A knife gate valve shuts by sliding a flat steel blade over a ring that must seal against it. Design that ring. Depths are measured downstream from the metal land on which the blade comes to rest.

- The body has a recess of 88 mm diameter, and an undercut groove of 97 mm diameter from 3.8 to 6.8 mm deep.
- A metal liner, 81 mm outside, passes through the ring and backs it from within. Its 82 mm barb snaps behind the ring's back.
- The blade's entering edge is set back 2 mm from its sealing face.
- It is fitted by hand through an 83 mm inlet.
- It seals 10 bar of pulp or dirty water, free of oil, up to 80 °C.
- 1,500 a year are needed.

EPDM suits hot water and pulp, and no oil is present. The ring is pressed in a two-part mould that parts at the back of the foot, so no flash line crosses the sealing lip.

The ring is 8 mm high. With its back at 6.8 mm, the lip stands 1.2 mm above the land, so the blade squeezes it by 15% at most and its set-back edge still passes with 0.8 mm to spare. The foot is 3.4 mm high in a 3 mm groove, which squeezes it by 12%. At 93 mm diameter it has 2 mm all round to bulge into.

The lip is 3.4 mm thick at its root and tapers by 0.4 mm a side, with R1 corners at the tip. Outside it has 0.3 mm of room in the recess. Its 80.6 mm bore is stretched slightly by the liner, so it is backed on both sides.

The model, in FreeCAD:

```python
"""Seat. Drawn free: the gate squeezes its lip, the groove its foot. It is folded in through the inlet.
Z = 0 is the ring's back, 6.8 mm deep from the land; Z runs upstream, towards the lip."""

import FreeCAD as App
import Part
from FreeCAD import Vector

SEAT_H = 8
SEAT_TIP_R = 1
SEAT_ID = 80.6
SEAT_ROOT_D = 87.4
SEAT_TAPER = 0.4
FOOT_D = 93
FOOT_H = 3.4

inner, outer = SEAT_ID / 2, SEAT_ROOT_D / 2
profile = Part.makePolygon(
    [
        Vector(inner, 0, 0),
        Vector(FOOT_D / 2, 0, 0),
        Vector(FOOT_D / 2, 0, FOOT_H),
        Vector(outer, 0, FOOT_H),
        Vector(outer - SEAT_TAPER, 0, SEAT_H),
        Vector(inner + SEAT_TAPER, 0, SEAT_H),
        Vector(inner, 0, FOOT_H),
        Vector(inner, 0, 0),
    ]
)
seat = Part.Face(profile).revolve(Vector(0, 0, 0), Vector(0, 0, 1), 360)
tip_edges = [e for e in seat.Edges if e.BoundBox.ZMin > SEAT_H - 0.01]
seat = seat.makeFillet(SEAT_TIP_R, tip_edges)

result = seat
Part.show(result)
```
